- Job: hangs a small camera from an arm on a robot's tool and lets a person tilt it by ±15°.
- Datum: tool axis and tool face; X outward along the arm, Z up.
- Arm: 10 mm thick, its underside at Z = 0.3. It ends in a round knuckle of 8 mm radius at X = 87, Z = 18, with a cross hole for an M4 screw. That screw is the pivot and clamps the tilt.
- Camera: 100 g, 61 mm across, top face at Z = −13, centred at X = 84. Two M3 threads, 5 mm deep, at Y = ±18.
- It is adjusted by hand, without touching the camera.
- Indoors, with quick robot moves.
- 2,000 a year.

With 100 g to carry, shape matters more than strength. Printing in PETG gives fork, foot and handle in one piece without tooling.

It prints standing on its flat underside, the face that meets the camera. The foot is a disc 48 mm across and 4 mm thick, so M3 × 8 screws enter the camera by 4 mm. Two cheeks, 6.85 mm thick, stand on it with a 10.3 mm slot between them; the M4 screw draws them onto the arm. Its head is sunk by 3 mm and a hexagonal pocket keeps the nut from turning.

The foot's top lies 9.3 mm below the arm. At 15° of tilt its rear edge rises to about 1 mm below the tool face, so it still clears.

In front a barrel 20 mm across serves as the grip and ties the cheeks together. Its underside rises at 45°, so it needs no support, and a 7 mm hole runs through it.

CAD program (FreeCAD, mm):

```python
"""Camera cradle. A round foot on the camera, two round-topped cheeks that the pivot screw draws onto the arm, and a barrel grip by which it is tilted."""

import math
import FreeCAD as App
import Part
from FreeCAD import Vector

CLEARANCE = {2: 2.2, 2.5: 2.7, 3: 3.4, 4: 4.5, 5: 5.5, 6: 6.6, 8: 8.5}
CAP_HEAD = {2: (3.8, 1.5), 2.5: (4.5, 2), 3: (5.5, 2.5), 4: (7, 3), 5: (8.5, 4), 6: (10, 5), 8: (13, 6)}  # head, key
PRINT_FIT = 0.15
LEAD_IN = 0.5


class CAMERA:
    reach, top, screws = 84, 13, 36


class CLAMP:
    arm, pivot = 10, (87, 18)


class CRADLE:
    foot_r, foot, edge = 24, 4, 1.5
    cheek, cheek_r, flare = 7, 10, 6
    head_sunk, nut_sunk = 3, 2
    grip, grip_r, grip_width = (102, 7), 10, 20
    grip_neck, grip_edge, grip_bore = 3, 3, 7


Y = Vector(0, 1, 0)


def polyline(*points):
    """Straight edges through points (x, z)."""
    return Part.makePolygon([Vector(px, 0, pz) for px, pz in points]).Edges


def arc(centre, radius, start, end):
    """An arc in the XZ plane, its angles in degrees from X towards Z."""
    angles = [math.radians(a) for a in (start, (start + end) / 2, end)]
    points = [Vector(centre[0] + radius * math.cos(a), 0, centre[1] + radius * math.sin(a)) for a in angles]
    return Part.Arc(*points).toShape()


def extruded(edges, half_width):
    """The outline in the XZ plane, extruded to both sides."""
    face = Part.Face(Part.Wire(edges))
    face.translate(Y * -half_width)
    return face.extrude(Y * (2 * half_width))


def rounded(solid, half_width, radius):
    """The solid with the edges of both its side faces filleted."""
    return solid.makeFillet(radius, [e for e in solid.Edges if abs(e.CenterOfMass.y) > half_width - 0.01])


c, (x, z), deck, half = CRADLE, CLAMP.pivot, CRADLE.foot - CAMERA.top, CLAMP.arm / 2 + CRADLE.cheek
back, front, slope = x - c.cheek_r, x + c.cheek_r, c.grip_r * math.sqrt(0.5)
(grip_x, grip_z), neck = c.grip, deck + c.grip_neck
chin = grip_x + 2 * slope - grip_z + neck

# its underside rises at 45 degrees
grip = extruded(
    polyline((grip_x, grip_z + c.grip_r), (x, grip_z + c.grip_r), (x, -CAMERA.top), (chin, -CAMERA.top), (chin, neck), (grip_x + slope, grip_z - slope))
    + [arc(c.grip, c.grip_r, -45, 90)],
    c.grip_width / 2)
grip = grip.makeFillet(c.grip_edge, [e for e in grip.Edges if e.CenterOfMass.distanceToPoint(Vector(chin, 0, neck)) < 0.01])
grip = rounded(grip, c.grip_width / 2, c.grip_edge)

piece = extruded(
    polyline((back - c.flare, deck), (back - c.flare, -CAMERA.top), (front, -CAMERA.top), (front, z))
    + [arc(CLAMP.pivot, c.cheek_r, 0, 180)]
    + polyline((back, z), (back, deck + c.flare))
    + [arc((back - c.flare, deck + c.flare), c.flare, 0, -90)],
    half)
piece = rounded(piece, half, c.edge)
piece = piece.fuse(grip).removeSplitter()

slot = CLAMP.arm + 2 * PRINT_FIT
piece = piece.cut(Part.makeBox(2 * c.foot_r, slot, 2 * c.foot_r, Vector(front - c.edge - 2 * c.foot_r, -slot / 2, deck)))

foot = Part.makeCylinder(c.foot_r, c.foot, Vector(CAMERA.reach, 0, -CAMERA.top))
foot = foot.makeFillet(c.edge, [e for e in foot.Edges if abs(e.CenterOfMass.z - deck) < 0.01])
foot = foot.makeChamfer(LEAD_IN, [e for e in foot.Edges if abs(e.CenterOfMass.z + CAMERA.top) < 0.01])
piece = piece.fuse(foot).removeSplitter()

grip_bore = Part.makeCylinder(c.grip_bore / 2, 2 * half, Vector(grip_x, -half, grip_z), Y)
pivot_bore = Part.makeCylinder(CLEARANCE[4] / 2, 2 * half, Vector(x, c.head_sunk - half, z), Y)
head = Part.makeCylinder(CAP_HEAD[4][0] / 2 + LEAD_IN, c.head_sunk, Vector(x, -half, z), Y)

# traps the nut
nut_r = (CAP_HEAD[4][0] / 2 + PRINT_FIT) / math.cos(math.pi / 6)
corners = [Vector(x + nut_r * math.cos(i * math.pi / 3), half - c.nut_sunk, z + nut_r * math.sin(i * math.pi / 3)) for i in range(6)]
nut = Part.Face(Part.makePolygon(corners + corners[:1])).extrude(Y * c.nut_sunk)

camera_screws = [Part.makeCylinder(CLEARANCE[3] / 2, c.foot, Vector(CAMERA.reach, side * CAMERA.screws / 2, -CAMERA.top)) for side in (-1, 1)]

for tool in [grip_bore, pivot_bore, head, nut] + camera_screws:
    piece = piece.cut(tool)

result = piece.removeSplitter()
Part.show(result)
```
